Each of two cabinet doors hangs on three hinges that are exposed to the street. The part wanted is the axle of one hinge.

- The door's knuckle stands over the frame's, with a 1.6 mm washer between them. Both are stainless steel, 16 mm across, 30 mm high and bored 8 mm.
- The axle stays with the door. The door is hung by lowering all three axles into the frame's knuckles at once. After that it can't be lifted off: the frame's header is 4 mm above the shut door, and a stay that is clipped into the sill holds the open one down.
- It must not be possible to drive or pull an axle out from outside.
- Wind on an open door can put 800 N across one axle.
- It turns by hand through 100°, unlubricated, in rain and at −25 to 40 °C.
- 1,800 a year.

Since the hinge is in plain reach, the pin has a head that is welded to the door's knuckle. The head is 12 mm across on a 16 mm knuckle, so a 2 mm ledge is left for the weld.

The shank is 7.8 mm, which gives 0.2 mm of play in the 8 mm bores. That lets the door turn freely, and forgives small errors between three hinges in line. In shear, 800 N gives 800 / (0.785 × 7.8²) = 17 MPa.

The shank is 60 mm long. After the door's knuckle and the washer, 28.4 mm of it stand in the frame's knuckle, and the end stays 1.6 mm inside. A 1 mm chamfer on the tip helps it find the bore as the door is lowered.

The pin is turned from 304 bar. Bare metal rubs here, where paint would wear off, and this steel doesn't need any.

CAD program (build123d, mm):

```python
"""Hinge pin. Its head is welded on the door's knuckle, and it runs in the jamb's. The header keeps a shut door from being lifted off, and the stay an open one."""

from build123d import *

KNUCKLE_L = 30
PIN_D = 8


def outline(corners, plane=Plane.XY):
    """A polygon of (u, v) or (u, v, corner radius)."""
    points = [c[:2] for c in corners]
    if sum(a[0] * b[1] - a[1] * b[0] for a, b in zip(points, points[1:] + points[:1])) < 0:
        points.reverse()
    with BuildSketch(plane) as sketch:
        Polygon(*points, align=None)
        for corner in corners:
            if len(corner) > 2 and corner[2]:
                fillet(sketch.vertices().sort_by_distance((*corner[:2], 0))[0], corner[2])
    return sketch.sketch


def half_section(points):
    """The outline of a round piece, as (radius, z) or (radius, z, corner radius)."""
    return outline(points, Plane.XZ)


r, tip = PIN_D / 2 - 0.1, -2 * KNUCKLE_L
with BuildPart() as pin:
    revolve(half_section([(0, 3), (5, 3), (6, 2), (6, 0), (r, 0), (r, tip + 1), (r - 1, tip), (0, tip)]))

result = pin.part
```
